Design the lid of a busway outlet; 3,000 a year, IP54, beside 690 V parts. Heights are from the busway's flat cover, y along it.

It covers a base 88 wide, y −110 to 130, deck at z 20.5, with a screw boss reaching y −127.3. The cover's side rails stand 23 high beside it, their inner faces at x ±59.5, with beads along their tips that reach in to ±58.5. A foam gasket, 84 x 216 outside, 4 wide and 3 thick, lies on z 19.6 and may be squeezed by up to 40%. The base's cheeks, outer faces at x ±44 and 2.5 thick, have 5 mm round seats at y 123.5, z 15.5, each open toward +y through a way 4.2 high, which the barb of a snap arm narrows to 3.3. The lid turns in them to beyond upright, and must come out only near upright. An M6 screw at y −120 clamps through a brass bush, 9.5 in diameter and 12 long, standing on a stop at z 12; no plastic may take that load. Provide places for a warning triangle of side 50, a round maker's mark and a rating plate. One finger opens it.

I mould it in PBT-GF30 V0 as a deep cap, 95 wide and 2.5 thick, with 1° of draft. Its ceiling at z 21.5 leaves the gasket 1.9, a squeeze of 37%.

The side skirts run on as ears that carry 4.7 mm pins, flatted to 3.9. The flats turn up only when the lid is about upright, and only then do the pins pass the 4.2 way out, bending the snap arms by 0.6. The ears are rounded to 8, so they sweep 14.5 from the axis and clear the cover by 1. The top plate stops at y 114, short of the axis, to clear the deck's edge as the lid swings.

The brass bush is moulded into a 12.7 spacer and stands 0.5 proud of it, so the screw's load stays in brass. One finger lifts the lid by a ledge in the middle of the front wall, 20 wide and 2 thick, which reaches 8 out. Its underside at z 20 leaves 20 over the flat cover for a fingertip, which is 12 or more thick, and the wall under it leans outward for the mould. Ledges 5 wide on both sides would end 7 from the cover's rails and 6 from the rails' beads, and no finger would get under them. The three label places are sunk by 0.8, with 0.5 pads behind them to keep the wall even.

The model, in build123d:

```python
"""Lid."""

import math
from build123d import *

ROOT_R = 0.4
SHELL = 2.5
DRAFT = 1
LEAN = math.tan(math.radians(DRAFT))
RIB_DRAFT = 0.5
RIB_T = 1.5
BLEND_R = 0.6  # inside corners of the mouldings
BASE_W = 88
LID_W = 95
LID_FRONT = -130.5
LID_PLATE_END = 114
LID_BACK = 132
LID_LIFT = 1
LID_TOP = 24
LID_CEILING = LID_TOP - SHELL
LID_R = 5.5
LID_EDGE_R = 1
EAR_R = 8
GRIP_OUT = 8
GRIP_H = 22  # its blend ends below the round of the lid's top edge
GRIP_T = 2
GRIP_W = 20
RECESS = 0.8
TRIANGLE_SIDE = 58
TRIANGLE_Y = -74
TRIANGLE_R = 2
ROUNDEL_D = 63
ROUNDEL_Y = 9
PANEL_W = 78
PANEL_L = 32
PANEL_Y = 75
PAD_H, PAD_MARGIN, PAD_SLOPE = 0.5, 1.5, 70
LID_GASKET_W = 84
LID_GASKET_L = 216
LID_GASKET_BAND = 4
PIVOT_Y = 123.5
PIVOT_H = 15.5
PIN_D = 4.7
PIN_FLAT = 3.9  # across the flat
PIN_L = 2.8
PIN_LEAD = 0.4
COLLAR_D = 7
COLLAR_X = BASE_W / 2  # the base's draft leaves the side play
SCREW_Y = -120
INSERT_HEAD_T = 1
BOSS_H = 11
LIMITER_D = 9.5
LIMITER_L = LID_TOP - BOSS_H - INSERT_HEAD_T
LIMITER_PROUD = 0.5  # out of the lid's spacer
SPACER_D = 12.7
RIGHT = (1, 0, 0)


def patch(u0, v0, u1, v1):
    """A rectangle between two corners."""
    with BuildSketch() as sketch:
        with Locations(((u0 + u1) / 2, (v0 + v1) / 2)):
            Rectangle(abs(u1 - u0), abs(v1 - v0))
    return sketch.sketch


def corners(sketch, *spots):
    """The sketch's corners at the given places."""
    return [sketch.vertices().sort_by_distance((u, v, 0))[0] for u, v in spots]


def drafted(plan, start, end, angle=DRAFT):
    """A plan carried up or down from one height to another, narrowing by the mould's draft."""
    root = Plane((0, 0, start), z_dir=(0, 0, end - start))
    with BuildPart() as prisms:
        for island in plan.faces():
            with BuildPart() as prism:
                with BuildSketch(Plane.XY.offset(start)):
                    add(island)
                extrude(amount=end - start)
                draft(prism.faces().filter_by(Plane.XY, reverse=True), root, angle)
    return prisms.part


def level_faces(part, height):
    return part.faces().filter_by(Plane.XY).filter_by(lambda face: math.isclose(face.center().Z, height))


def outlet_plan(width, front, back, radius, inset=0):
    """Base or lid from above, round at the screw's end and square toward the hinge."""
    with BuildSketch() as plan:
        add(patch(inset - width / 2, front + inset, width / 2 - inset, back))
        fillet(plan.vertices().group_by(Axis.Y)[0], radius - inset)
    return plan.sketch


def warning_triangle(side):
    with BuildSketch() as triangle:
        RegularPolygon(side / math.sqrt(3), 3, rotation=90)
        fillet(triangle.vertices(), TRIANGLE_R)
    return triangle.sketch


def lid_recesses():
    """For the warning, the maker's mark and the rating plate."""
    with BuildSketch() as recesses:
        with Locations((0, TRIANGLE_Y)):
            add(warning_triangle(TRIANGLE_SIDE))
        with Locations((0, ROUNDEL_Y)):
            Circle(ROUNDEL_D / 2)
        with Locations((0, PANEL_Y)):
            Rectangle(PANEL_W, PANEL_L)
    return recesses.sketch


def ear_heel():
    """Seen from the side: what lies under the round of the lid's ears, which clears the cover as the lid swings."""
    with BuildSketch() as heel:
        add(patch(LID_BACK - EAR_R, 0, LID_BACK + EAR_R, LID_LIFT + EAR_R))
        with Locations((LID_BACK - EAR_R, LID_LIFT + EAR_R)):
            Circle(EAR_R, mode=Mode.SUBTRACT)
    return heel.sketch


side, past = LID_W / 2, LID_BACK + EAR_R
ear = side - SHELL - LEAN * (PIVOT_H - LID_LIFT)
with BuildPart() as lid:
    # A deep cap, whose side skirts run on as round ears
    add(drafted(outlet_plan(LID_W, LID_FRONT, LID_BACK, LID_R), LID_LIFT, LID_TOP))
    fillet(lid.edges().group_by(Axis.Z)[-1].sort_by(Axis.Y)[-1], EAR_R)
    fillet(lid.edges().group_by(Axis.Z)[-1].sort_by(Axis.Y)[0], LID_EDGE_R)
    add(drafted(outlet_plan(LID_W, LID_FRONT, past, LID_R, SHELL), LID_LIFT, LID_CEILING), mode=Mode.SUBTRACT)
    add(drafted(patch(-ear, LID_PLATE_END, ear, past), PIVOT_H, LID_TOP, -DRAFT), mode=Mode.SUBTRACT)
    with BuildSketch(Plane.YZ):
        add(ear_heel())
    extrude(amount=LID_W, both=True, mode=Mode.SUBTRACT)
    # Hinge pins on their collars; their flats face up when the lid stands upright
    with BuildSketch(Plane.XY.offset(PIVOT_H)) as pins:
        with Locations((0, PIVOT_Y)):
            add(patch(COLLAR_X, 0, side - SHELL / 2, COLLAR_D / 2))
            add(patch(COLLAR_X - PIN_L, 0, COLLAR_X, PIN_D / 2))
        chamfer(corners(pins, (COLLAR_X - PIN_L, PIVOT_Y + PIN_D / 2)), PIN_LEAD)
        fillet(corners(pins, (COLLAR_X, PIVOT_Y + PIN_D / 2)), ROOT_R)
        mirror(about=Plane.YZ)
    revolve(axis=Axis((0, PIVOT_Y, PIVOT_H), RIGHT))
    fillet(lid.edges(Select.NEW).filter_by(GeomType.LINE, reverse=True), BLEND_R)
    with Locations((0, PIVOT_Y - PIN_FLAT, PIVOT_H)):
        Box(2 * COLLAR_X, PIN_D, COLLAR_D, mode=Mode.SUBTRACT)
    # A finger grip on the front wall, which leans outward under it; the cover's rails leave no room for a finger at the sides
    with BuildSketch(Plane.YZ) as grip:
        Polygon((LID_FRONT, LID_LIFT), (LID_FRONT + SHELL / 2, LID_LIFT), (LID_FRONT + SHELL / 2, GRIP_H), (LID_FRONT - LEAN * GRIP_H, GRIP_H), align=None)
        add(patch(LID_FRONT - GRIP_OUT, GRIP_H - GRIP_T, LID_FRONT, GRIP_H))
        fillet(corners(grip, (LID_FRONT - GRIP_OUT, GRIP_H), (LID_FRONT, GRIP_H - GRIP_T)), LID_EDGE_R)
    extrude(amount=GRIP_W / 2, both=True)
    fillet(level_faces(lid, GRIP_H).edges().filter_by(Axis.X).filter_by_position(Axis.Y, LID_FRONT, 0), BLEND_R)
    # A spacer under the screw's head is moulded round the limiter
    with BuildSketch(mode=Mode.PRIVATE) as spacer:
        with Locations((0, SCREW_Y)):
            Circle(SPACER_D / 2)
        add(patch(-RIB_T / 2, LID_FRONT + SHELL / 2, RIB_T / 2, SCREW_Y))
    add(drafted(spacer.sketch, LID_CEILING, LID_TOP - LIMITER_L + LIMITER_PROUD, RIB_DRAFT))
    fillet(level_faces(lid, LID_CEILING).edges().sort_by(Axis.Y)[:-1], BLEND_R)
    with Locations((0, SCREW_Y)):
        Hole(LIMITER_D / 2)
    # Recesses; pads behind them, inside the gasket, keep the wall even
    with BuildSketch(Plane.XY.offset(LID_TOP)):
        add(lid_recesses())
    extrude(amount=-RECESS, mode=Mode.SUBTRACT)
    fillet(level_faces(lid, LID_TOP - RECESS).edges(), RECESS / 2)
    with BuildSketch(mode=Mode.PRIVATE) as pads:
        offset(lid_recesses(), PAD_MARGIN)
        Rectangle(LID_GASKET_W - 2 * LID_GASKET_BAND - PAD_H, LID_GASKET_L, mode=Mode.INTERSECT)
    add(drafted(pads.sketch, LID_CEILING, LID_CEILING - PAD_H, PAD_SLOPE))

result = lid.part
```
